Some 430 kHz power leaks back towards the 13.56 MHz input of a matching box. A coil across the input capacitor must lead it to earth and hardly load the 13.56 MHz, which stands at 224 V there.
- Reactance: at most 5 ohm at 430 kHz, at least 140 ohm at 13.56 MHz.
- Live terminal, the datum: M3 thread in an upright copper face that looks towards -x. Axes are right-handed, y up from the base.
- Earth terminal: M3 thread in an upright face that looks towards +x, at (124, -13, 30).
- The capacitor, 64 mm in diameter, lies along x below; its top is at y -6, z 15. The lid is at y 38.
- An insulating tube, 26.9 mm in diameter and 112 mm long, goes inside and is bonded to the turns against vibration.
- Air up to 60 °C.
- 400 pieces a year.

About 1.7 µH meets both limits: 4.6 ohm at 430 kHz and 145 ohm at 13.56 MHz. The coil has 16.5 turns at 15 mm mean radius over 125 mm: 15² × 16.5²/(229 × 15 + 254 × 125) = 1.7 µH. The odd half turn brings the two tails down on opposite sides, 30 mm apart, where the terminals are.

At 13.56 MHz it takes 224/145 = 1.5 A. Silver-plated 3 mm copper wire has about 0.16 ohm there, so it loses 1.5² × 0.16 = 0.4 W. The wire is stiff enough to be wound on its own and then slid over the tube, which fits the 27 mm inside.

The 33 mm outside leaves 5.5 mm both to the capacitor and to the lid. Each tail is pressed flat to 1.2 mm and pierced 3.4 mm, so it screws straight to its terminal. The tails differ by 13 mm in length, as the terminals do in height.

CAD program (CadQuery, mm):

```python
"""Shunt coil.

The origin is on the coil's axis at the live end; the brief's datum, the live terminal, is at (0.6, -16, -15).
"""

import cadquery as cq

X, Y, Z = cq.Vector(1, 0, 0), cq.Vector(0, 1, 0), cq.Vector(0, 0, 1)
CLEAR = {2: 2.4, 3: 3.4, 4: 4.5, 5: 5.5, 6: 6.6}
SHEET = 2
END_X = 54
DRIVE_X = 180
END_PLATE = (72, 12)
EARTH_PLATE = (64, 8)
STRAP_X = END_X + END_PLATE[1] / 2
LOAD_END = DRIVE_X - EARTH_PLATE[1] / 2
SHUNT_WIRE, SHUNT_R, SHUNT_TURNS = 3, 15, 16.5  # 1.7 uH: 5 ohm at 430 kHz
SHUNT_TAILS, SHUNT_FLAT, SHUNT_EYE, SHUNT_THICK = (21, 34), 13, 5, 0.4 * SHUNT_WIRE
SHUNT_PITCH = (LOAD_END + EARTH_PLATE[1] - STRAP_X + SHUNT_THICK) / SHUNT_TURNS


def flat_end(tip, inward, d, thick, wide, long, across=Y):
    """A rod's or tube's end pressed flat; it is round again 1.2 d further on."""
    flat = cq.Workplane(cq.Plane(tip, across, inward)).workplane(offset=long)
    pressed = flat.rect(thick, wide).extrude(-long)
    neck = (
        cq.Workplane(flat.plane)
        .rect(thick, wide)
        .workplane(offset=1.2 * d)
        .circle(d / 2)
        .loft()
    )
    return pressed.union(neck)


start, end = Z * -SHUNT_R, X * (SHUNT_PITCH * SHUNT_TURNS) + Z * SHUNT_R
half = cq.Wire.makeHelix(SHUNT_PITCH, SHUNT_PITCH / 2, SHUNT_R).moved(
    cq.Plane((0, 0, 0), (0, 0, -1), (1, 0, 0)).location
)
half_turn = (
    cq.Workplane(cq.Plane(start, Z, Y))
    .circle(SHUNT_WIRE / 2)
    .sweep(half, isFrenet=True)
    .val()
)
turns = [
    half_turn.moved(cq.Location((SHUNT_PITCH * i / 2, 0, 0), (1, 0, 0), 180 * i))
    for i in range(round(2 * SHUNT_TURNS))
]
coil = cq.Workplane().newObject(turns).combine()

for root, tail in zip((start, end), SHUNT_TAILS):
    rod = (
        cq.Workplane(cq.Plane(root, Z, Y))
        .circle(SHUNT_WIRE / 2)
        .extrude(-(tail - SHUNT_FLAT - 1.2 * SHUNT_WIRE))
    )
    lug = flat_end(root - Y * tail, Y, SHUNT_WIRE, SHUNT_THICK, 1.96 * SHUNT_WIRE, SHUNT_FLAT, X)
    eye = (
        cq.Workplane("YZ", origin=root - Y * (tail - SHUNT_EYE))
        .circle(CLEAR[3] / 2)
        .extrude(SHEET, both=True)
    )
    coil = coil.union(rod).union(lug.cut(eye))

result = coil
```
